This part ends the travel of a robot's vertical joint. It passes the push of a turning lug on to fixed buffers. Heights are from the fixed plate, angles about the joint's axis.

- The joint must stop at ±177° from the position where the lug is at 0°.
- Lug: 18° wide, inner radius 74.5 mm, from 2 mm height upward, inside a turning skirt of 82 mm radius.
- Centre: fixed round boss and flange, radius 57.5 mm, up to 18 mm height.
- Two fixed blocks at 90° and 270° with a buffer at each end. Each set spans ±63° and radii 57.7 to 68.7 mm. It is 12 mm high, with screw heads to 14.2 mm.
- Ceiling at 18 mm, turning with the lug: two flats, more than 60 mm to either side of the lug's centre line and out to 70 mm radius. Elsewhere it is higher.
- Load: about 180 N m at a full-speed stop, estimated.
- Dry, indoors; 200 a year.

If the part were fixed, an 18° lug and a 12° tab would stop the joint at 165°. The missing 12° must come from the part turning about the boss, so it is a loose ring with 0.25 mm of radial play.

Its tab reaches 80.5 mm radius, overlapping the lug by 6 mm and clearing the skirt by 1.5 mm. On a rim left round at 73 mm, the 2.7 mm corners at its root would reach past the 1.5 mm gap between rim and lug: the lug's inner edge would land on them 0.26 mm before the faces met, and the joint would stop 0.2° early, at 176.8°. So the rim is milled flat on both sides of the tab, 70.6 mm from the axis, where the land is solid. The corners then end at 74 mm radius, 0.5 mm short of the lug, which is twice the ring's play. Two pockets underneath span ±75°, which is the buffers' 63° plus the 12° of free turn. Their end walls push two buffers at once, on opposite sides, so the buffers' forces balance. The boss takes only the lug's push, about 180/0.0775 = 2.3 kN.

The pockets are 15 mm deep, to clear the screw heads, and extend to 69.5 mm radius, which leaves the buffers room to bulge. A 2.5 mm web above and a 3.5 mm outer wall join the two solid lands. At 17.5 mm high, the ring is held down by the ceiling with 0.5 mm of play.

It is milled from 6061 plate and anodised. Inside corners of 2.7 mm radius suit a 5 mm cutter.

The part in CadQuery (millimetres):

```python
"""Waist stop ring."""

import math
import cadquery as cq


def polar(radius, angle):
    return radius * math.cos(math.radians(angle)), radius * math.sin(math.radians(angle))


TRAVEL = {"waist": 175, "shoulder": 90, "elbow": 110, "roll": 180, "pitch": 115, "tool": 200}  # each way
OVERRUN = 2  # from the end of an axis's travel to its stop
WAIST_GEAR_FLANGE = 115
RING_CORNER = 2.7
WAIST_RING_R = 73
WAIST_RING_T = 17.5
WAIST_RING_PLAY = 0.25
WAIST_TAB_R = 80.5
WAIST_TAB_FLAT = 70.6  # from the axis to the flats beside the tab; they keep its root's corners clear of the lug
WAIST_TAB, WAIST_LUG = 6, 9  # half angles
WAIST_FLOAT = TRAVEL["waist"] + OVERRUN - 180 + WAIST_TAB + WAIST_LUG
WAIST_BUFFER_ANGLE = 54
WAIST_BLOCK_ANGLE = 18
WAIST_POCKET_R, WAIST_POCKET_DEPTH = 69.5, 15


def wedge(radius, half, height):
    """A sector along x whose flanks stand at +-half degrees."""
    return (
        cq.Workplane("XY")
        .lineTo(*polar(radius, -half))
        .threePointArc((radius, 0), polar(radius, half))
        .close()
        .extrude(height)
    )


def ring_pocket(radius, half):
    """A pocket in a stop ring, along x."""
    return wedge(radius, half, WAIST_POCKET_DEPTH).edges("|Z").edges(">X").fillet(RING_CORNER)


tab = wedge(WAIST_TAB_R, WAIST_TAB, WAIST_RING_T).rotate((0, 0, 0), (0, 0, 1), 180)
flat = (
    cq.Workplane("XY")
    .box(WAIST_RING_R, 2 * WAIST_RING_R, WAIST_RING_T, centered=(False, True, False))
    .translate((-WAIST_TAB_FLAT - WAIST_RING_R, 0, 0))
)
stop = (
    cq.Workplane("XY")
    .circle(WAIST_RING_R)
    .extrude(WAIST_RING_T)
    .cut(flat)
    .union(tab)
    .edges("|Z")
    .edges(cq.selectors.BoxSelector((-WAIST_RING_R, -10, 0), (0, 10, WAIST_RING_T)))
    .fillet(RING_CORNER)  # the tab's root, not the flats' ends
)
bore = cq.Workplane("XY").circle(WAIST_GEAR_FLANGE / 2 + WAIST_RING_PLAY).extrude(WAIST_RING_T)
stop = stop.cut(bore)

pocket = ring_pocket(WAIST_POCKET_R, WAIST_BLOCK_ANGLE / 2 + WAIST_BUFFER_ANGLE + WAIST_FLOAT)
for angle in (90, 270):
    stop = stop.cut(pocket.rotate((0, 0, 0), (0, 0, 1), angle))

result = stop
```
